On top of a servo drive a memory card stands upright in a plinth, and a fitter changes it when the drive is replaced; between changes it must be covered to IP65. From the plinth's top and the card's middle: the card is 1.4 × 24 mm and stands 26 mm high. The plinth's top is 14.2 × 36.7 mm, with M3 threads in lugs at (7.9, 13.6) and (-7.9, -13.6). A soft sponge seal, 1.5 mm thick, lies on it and has to be pressed to 1 mm all round, although only these two screws hold the cover. Round each screw the seal is cut away, from 2.7 mm inside the screw out to the corner. Expect hose water and knocks; 3,000 a year.

A thin hood over a tall card is a moulding. PC-ABS takes knocks, and the grade is flame-retardant.

Two screws can't press solid rubber evenly over 37 mm, hence the soft seal, and the cover must not be pulled down too far at its corners. Under each ear stands a foot 1 mm high. It meets the plinth and sets the squeeze at a third, whatever the torque.

The foot of the hood is 14.5 × 37 mm and 5 high, which keeps the sealing edge flat between the screws. The ears are 6 mm high with 3.4 mm holes. Above, the hood narrows to follow the card and rises to 27.3 mm. With walls of about 1.6 mm and the foot's 1 mm, the ceiling is 26.7 above the plinth, 0.7 clear of the card. Its sides lean 2.5°, so the deep core comes out.

PC-ABS cracks under thread locker, so the screws go in dry and lightly.

The model, in build123d:

```python
"""Memory cover. z = 0 is the face that presses on the seal, 1 mm above the plinth's top."""

from math import copysign
from build123d import *

SIDES = (-1, 1)
DRAFT = 1
SPONGE = 1
EAR_FOOT = 2.6
CLEAR = {3: 3.4, 4: 4.5, 5: 5.5, 6: 6.6}
FLANGE = 82
AXIS = FLANGE / 2
HOOD_BASE, HOOD_FOOT, HOOD_H, HOOD_WALL = (14.5, 37), 5, 27.3, 1.6
HOOD_PLAN, HOOD_DRAFT = [(3.9, 17), (5.7, 10.5)], 2.5
HOOD_EAR, EAR_D, EAR_H = (7.9, 13.6), 7.2, 6
HOOD_EARS = [(side * HOOD_EAR[0], side * HOOD_EAR[1]) for side in SIDES]


def level(z):
    return Plane.XY.offset(z)


def outline(corners):
    """A sketch through corners (u, v) or (u, v, radius)."""
    with BuildSketch() as sketch:
        points = [c[:2] for c in corners]
        clockwise = sum(a[0] * b[1] - a[1] * b[0] for a, b in zip(points, points[1:] + points[:1])) < 0
        Polygon(*(points[::-1] if clockwise else points), align=None)
        for u, v, *radius in corners:
            if radius and radius[0]:
                fillet(sketch.vertices().sort_by_distance((u, v, 0))[0], radius[0])
    return sketch.sketch


def drafted(sketch, z0, z1, angle, edge=0):
    """The sketch at height z0, drawn to z1, where its edge may be rounded; it narrows on the way by a positive angle."""
    with BuildPart() as prism:
        extrude(level(z0) * sketch, amount=abs(z1 - z0), dir=(0, 0, z1 - z0))
        walls = [face for face in prism.faces() if abs(face.normal_at().Z) < 0.5]
        draft(walls, level(z0), angle if z1 > z0 else -angle)
        if edge:
            fillet(prism.faces().sort_by(Axis.Z)[-1 if z1 > z0 else 0].edges(), edge)
    return prism.part


def plate(x0, x1, width, radius, y=0):
    """A rounded rectangle between two places along x."""
    with BuildSketch() as sketch:
        with Locations(((x0 + x1) / 2, y)):
            RectangleRounded(abs(x1 - x0), width, radius)
    return sketch.sketch


def discs(places, diameter):
    with BuildSketch() as sketch:
        with Locations(*places):
            Circle(diameter / 2)
    return sketch.sketch


def screw_corners(screws, radius):
    """The corners of a cover, from its edge to so far inside each screw."""
    with BuildSketch() as sketch:
        with Locations(*[(u + copysign(AXIS - radius, u), v + copysign(AXIS - radius, v)) for u, v in screws]):
            RectangleRounded(FLANGE, FLANGE, radius)
    return sketch.sketch


def hood_outline():
    """Foot of the memory cover, with an ear at two opposite corners."""
    with BuildSketch() as sketch:
        RectangleRounded(*HOOD_BASE, 2)
        add(discs(HOOD_EARS, EAR_D))
    return sketch.sketch


def hood_plan(inset=0.0):
    (end_x, end_y), (side_x, side_y) = HOOD_PLAN
    quarter = [(side_x - inset, side_y, 3), (end_x - inset, end_y - inset, 2 if inset else 1.8)]
    half = [*((u, -v, r) for u, v, r in reversed(quarter)), *quarter]
    return outline([*half, *((-u, -v, r) for u, v, r in half)])


def hood_room():
    return drafted(hood_plan(HOOD_WALL - 0.2), 0, HOOD_H - HOOD_WALL, HOOD_DRAFT, HOOD_WALL / 2)


feet = hood_outline() & screw_corners(HOOD_EARS, EAR_FOOT)
with BuildPart() as cover:
    add(drafted(plate(-HOOD_BASE[0] / 2, HOOD_BASE[0] / 2, HOOD_BASE[1], 2), 0, HOOD_FOOT, DRAFT))
    add(drafted(hood_plan(), HOOD_FOOT, HOOD_H, HOOD_DRAFT))
    fillet(cover.faces().sort_by(Axis.Z)[-1].edges(), 0.5)
    add([drafted(foot, 0, -SPONGE, DRAFT) for foot in feet.faces()])
    for ear in HOOD_EARS:
        add(drafted(discs([ear], EAR_D), 0, EAR_H, DRAFT))
        for z in EAR_H, -SPONGE:
            add(drafted(discs([ear], CLEAR[3]), 0, z, -DRAFT), mode=Mode.SUBTRACT)
    add(hood_room(), mode=Mode.SUBTRACT)

result = cover.part
```
